A light tray of 2 mm aluminium sheet hangs under a machine's moving carriage on four M6 screws. At each screw something must hold the tray off the carriage's flat lower face.

- A spring screw under the carriage reaches 18 mm down, and the tray must clear it.
- The gap between tray and carriage must be 18.5 to 20 mm. With less, the tray's rim meets the cover above.
- The M6 screw passes through and is tightened to about 5 kN. The soft sheet must not be dented.
- Each piece is held by hand while its screw is started from below.
- Within 10 mm of the screw's axis the space is free.
- 480 pieces a year, indoors.

A plain tube is enough, as the load is only the screw's clamping force. It is turned from 6061 and anodised.

At 19 mm long it leaves 1 mm under the spring screw and stays 0.5 mm above the shortest length allowed. The 6.6 mm bore is the normal clearance for M6.

The outside diameter is the free choice. At 18 mm the ring has 220 mm² of face, so 5 kN presses the sheet with 23 MPa, too little to mark it. It also keeps within the free space, and it is wide enough to stand square and to hold between two fingers while the screw is started.

CAD program (CadQuery, mm):

```python
"""Spacer."""

import cadquery as cq

SPACER_L = 19
CLEAR = {3: 3.4, 4: 4.5, 5: 5.5, 6: 6.6, 8: 9, 10: 11}


def ring(inside, outside, length):
    return cq.Workplane("XY").circle(outside / 2).circle(inside / 2).extrude(length)


SPACER = (CLEAR[6], 18, SPACER_L)

result = ring(*SPACER)
```
